- Carries one wheel of an outdoor robot and drives it. Positions run outward from the inboard side of the inner bearing.
- Bearings: two 6204 (20 x 47 x 14) at 0 to 14 and 50 to 64, tight on the axle, with a loose spacer between.
- Seal sleeve: steel, 28 outside, bore 20.1, edges broken by 0.8, 64 to 83.
- Wheel hub: aluminium, 90 outside up to 96 and 39.9 beyond, bore 20 H7, 83 to 148, with a 6 mm keyway.
- Coupling hub: bore 20, keyed, -42 to -12.
- Clamping: an M12 bolt pulls hub, sleeve, rings and spacer inward with 25 kN. Its tip ends at 128. The inner ring needs a stop at 0, under 28 mm across.
- Keys: 6 x 6 x 25, DIN 6885.
- Torque: 30 N m, 60 at peak.
- Wheel load: 486 N upward in the plane at 100, with 486 N sideways at the tread, 165 mm below.
- Wet and muddy outside the seal; 400 a year.

Bending governs. At the inner end of the hub's keyseat the moment is 486 N x (0.165 + 0.0135) m = 87 N m. The grooved section has 642 mm3 and 293 mm2, so bending gives 136 MPa and the bolt's pull 85. The sum is 221 MPa, or 233 with the 42 MPa of shear at peak torque, and C45 yields above 300.

But the axle turns, so its bending reverses at every turn, and the keyseat's end about doubles it, to 272 MPa. C45 bears only some 220 for good, so the axle alone would break in time. The clamped sleeve spares it: the sleeve's 22160 mm4 beside the axle's 7850 leave the axle 26% of the bending. The keyseat's end lies 3.5 mm beyond the sleeve, in the hub, whose aluminium counts for at least 38000 mm4 of steel, so the axle's share is no larger there. At 26% it bears 36 MPa, or 71 at the keyseat's end, which C45 bears for good beside the bolt's steady 85. The sleeve's own share is at most 72 N m, and its end faces, 21.7 to 26.4 mm across, part only at 25 kN x 5.5 mm = 138 N m. So C45 suits as long as the bolt keeps its pull.

The shaft is 188 mm long. A 26 mm collar, 8 mm wide, is the stop for the inner ring and stays below its shoulder. The bearing seats are 20.01 mm for a tight fit. The rest is 19.98, so that hubs and sleeve slide on.

The outboard end stops 2 mm short of the hub's face, so the bolt clamps the hub and not the axle. The M12 thread is 22 mm deep and the bolt uses almost 18 of it.

It is turned with stock on the seats, the two keyseats are milled 3.5 mm deep, and the seats are ground. Zinc plating protects it from wet. The bearing seats are masked, as 5 microns of zinc would bring them to 20.02 mm, above k6; the other sizes hold after plating.

The model, in CadQuery:

```python
"""Axle. z from the inboard end. The centre bolt clamps hub, sleeve, inner rings and spacer against the collar."""

import cadquery as cq

THIN = 1.9
THICK = 3.04
TRACK = 560
COUPLING_Y = 90
COUPLING_HUB = 30
COUPLING_GAP = 18
SET_SCREW_AT = 15
COUPLING_END = COUPLING_Y + 2 * COUPLING_HUB + COUPLING_GAP
SHAFT_D, SEAT_D, SLIP_D, COLLAR_D, COLLAR_L = 20, 20.01, 19.98, 26, 8  # k6 under the bearings, g6 in hub and coupling
KEY_W = 6
KEY_L = 25
KEYSEAT = 3.5
BEARING_W = 14
BEARING_SPAN = 50
INNER_BEARING_Y = 180
OUTER_BEARING_Y = INNER_BEARING_Y + BEARING_SPAN
BEARING_END = OUTER_BEARING_Y + BEARING_W
INNER_RIM_Y = (TRACK - THIN) / 2
HUB_T = 13
FACE_Y = 328
HUB_Y = INNER_RIM_Y - THICK - HUB_T
AXLE_Y, AXLE_END, AXLE_THREAD, AXLE_TAPPED = COUPLING_END - COUPLING_HUB, FACE_Y - 2, 12, 22
KEY_Y = (AXLE_Y + SET_SCREW_AT, HUB_Y + 16)


def turned(profile):
    """A solid of revolution about Z through (diameter, z) points."""
    points = [(d / 2, z) for d, z in profile]
    return cq.Workplane("XZ").polyline(points).close().revolve(360, (0, 0), (0, 1))


def tapped_hole(d, core, thread, depth):
    """What a drill and a tap take away below z = 0."""
    return turned([(0, 0), (d, 0), (d, -thread), (core, -thread), (core, -depth), (0, -depth - 0.3 * core)])


def keyseat(z):
    """The room of a key on the +x side of a shaft along Z."""
    return (
        cq.Workplane("YZ", origin=(SHAFT_D / 2 - KEYSEAT, 0, z))
        .slot2D(KEY_L, KEY_W, 90)
        .extrude(KEY_W)
    )


length, collar, seats = (y - AXLE_Y for y in (AXLE_END, INNER_BEARING_Y, BEARING_END))
shaft = turned([(0, 0), (SLIP_D - 2, 0), (SLIP_D, 1), (SLIP_D, collar - COLLAR_L), (COLLAR_D - 1, collar - COLLAR_L), (COLLAR_D, collar - COLLAR_L + 0.5),
                (COLLAR_D, collar), (SEAT_D, collar), (SEAT_D, collar + BEARING_W), (SLIP_D, collar + BEARING_W), (SLIP_D, seats - BEARING_W),
                (SEAT_D, seats - BEARING_W), (SEAT_D, seats), (SLIP_D, seats), (SLIP_D, length - 1), (SLIP_D - 2, length), (0, length)])
shaft = shaft.cut(tapped_hole(AXLE_THREAD, 10.2, AXLE_TAPPED, AXLE_TAPPED + 5).translate((0, 0, length)))
for y in KEY_Y:
    shaft = shaft.cut(keyseat(y - AXLE_Y))

result = shaft
```
